A hollow gear shaft in a robot's base passes the drive from a large wheel down to a reducer, with a cable pipe through its middle. Heights are in mm from its lower end.

- Pipe: 55 mm outside, standing still.
- Lower bearing: 65 x 85 x 10 at 0 to 10, already shut inside the reducer. The shaft enters it from above, and nothing can back the bearing against a press. A 1 mm washer lies on it.
- Three reducer gears: module 1.25, 34 teeth, 56.25 mm from the axis, at 12.5 to 20.5.
- Driving wheel: a separate gear, bore 66.00, at 39 to 54.
- Upper bearing: 65 x 85 x 10 at 54 to 64, fitted on the bench.
- Torque 45 N·m at peak, both ways; about 1,140 rpm; grease.
- Tooth flanks can't be ground after hardening.
- Yearly need: 1,000.

The centre distance and the mating gears give 56 teeth of module 1.25. They are cut directly on the shaft, 12 mm wide, so they overlap the 8 mm mates at both ends. The piece is turned from 16MnCr5, hobbed and carburised, and its seats are then ground. The teeth are thinned by 0.07 mm, because they run as quenched.

The bore is 57 mm, 1 mm clear of the pipe all round. That leaves a 4 mm wall at the journals.

The two journals differ on purpose. The lower one is 64.99 mm and slides into its bearing. The upper one is 65.025 mm and is pressed on the bench.

The wheel's seat is 66.08 mm, for a shrink fit of 0.08 mm, and a 70 mm collar sets its height. Below the collar the shaft is 66 mm, just under the 66.9 mm tooth root, so the hob runs out freely.

The model, in CadQuery:

```python
"""Centre gear. z is the height above the robot's floor: the shaft's lower end is at z = 262."""

import math
import cadquery as cq


def polar(radius, angle):
    return radius * math.cos(math.radians(angle)), radius * math.sin(math.radians(angle))


def evenly(count, first=0):
    return [first + 360 * k / count for k in range(count)]


BEARING_BORE, BEARING_WIDTH = 65, 10  # 6813
LEAD = 0.5
TIGHT = 0.01
SHAFT_FIT = BEARING_BORE + TIGHT * 2.5  # k5 to m5


def tip(gear):
    module, teeth, shift, _ = gear
    return module * (teeth + 2 + 2 * shift)


SUN = (1.25, 56, 0, 0.07)  # module, teeth, shift, thinned
REDUCER_LENGTH = 63
PEDESTAL_TOP = 214
J1_CARRIER_Z = PEDESTAL_TOP - 3
J1_GEAR_Z, J1_BEARING_Z = (301, 313), 316


def stepped(steps, side):
    """Corners (radius, z) along steps, with a chamfer on each edge that stands out. side: 1 outside, -1 inside."""
    corners = []
    for k, (d, start, end) in enumerate(steps):
        before, after = (steps[i][0] if 0 <= i < len(steps) else d - 9 * side for i in (k - 1, k + 1))
        r = d / 2
        first = [(r - LEAD * side, start), (r, start + LEAD)] if (d - before) * side > 3 * LEAD else [(r, start)]
        last = [(r, end - LEAD), (r - LEAD * side, end)] if (d - after) * side > 3 * LEAD else [(r, end)]
        corners += first + last
    return corners


def involute(gear):
    """One flank from root to tip, as (radius, angle from the tooth's middle)."""
    module, teeth, shift, thinned = gear
    pressure, pitch = math.radians(20), module * teeth / 2
    base, top = pitch * math.cos(pressure), tip(gear) / 2
    root = top - 2.25 * module
    thick = module * (math.pi / 2 + 2 * shift * math.tan(pressure)) - thinned

    def half(radius):
        roll = math.acos(base / radius)
        return math.degrees(thick / 2 / pitch + math.tan(pressure) - pressure - math.tan(roll) + roll)

    return [(r, half(r)) for r in (root, (root + top) / 2, top)]


def tooth_gaps(gear, start, end):
    """The ring around the teeth, with the gaps between them."""
    teeth = gear[1]
    flank = involute(gear)
    root, root_angle = flank[0]
    ring = cq.Workplane("XY", origin=(0, 0, start)).circle((tip(gear) + 1) / 2).moveTo(*polar(root, -root_angle))
    for middle in evenly(teeth):
        up, down = [polar(r, middle - a) for r, a in flank], [polar(r, middle + a) for r, a in flank]
        ring = (
            ring.threePointArc(up[1], up[2])
            .lineTo(*down[2])
            .threePointArc(down[1], down[0])
            .lineTo(*polar(root, middle + 360 / teeth - root_angle))
        )
    return ring.close().extrude(end - start)


J1_LOWER_BEARING_Z = J1_CARRIER_Z + REDUCER_LENGTH - 12
J1_SUN_Z = (J1_LOWER_BEARING_Z + 11, J1_LOWER_BEARING_Z + 23)
WHEEL_SEAT, SHRINK = 66, 0.08  # the wheel is shrunk on after hobbing; it holds about 330 N m against 45 at peak
LOWER_JOURNAL = BEARING_BORE - TIGHT
TOP_Z = J1_BEARING_Z + BEARING_WIDTH

outside = stepped(
    [
        (LOWER_JOURNAL, J1_LOWER_BEARING_Z, J1_SUN_Z[0]),
        (tip(SUN), *J1_SUN_Z),
        (66, J1_SUN_Z[1], J1_GEAR_Z[0] - 4),
        (70, J1_GEAR_Z[0] - 4, J1_GEAR_Z[0]),
        (WHEEL_SEAT + SHRINK, J1_GEAR_Z[0], J1_BEARING_Z),
        (SHAFT_FIT, J1_BEARING_Z, TOP_Z),
    ],
    1,
)
inside = stepped([(57, J1_LOWER_BEARING_Z, TOP_Z)], -1)

result = (
    cq.Workplane("XZ")
    .polyline(outside + inside[::-1])
    .close()
    .revolve(360, (0, 0, 0), (0, 1, 0))
    .cut(tooth_gaps(SUN, *J1_SUN_Z))
)
```
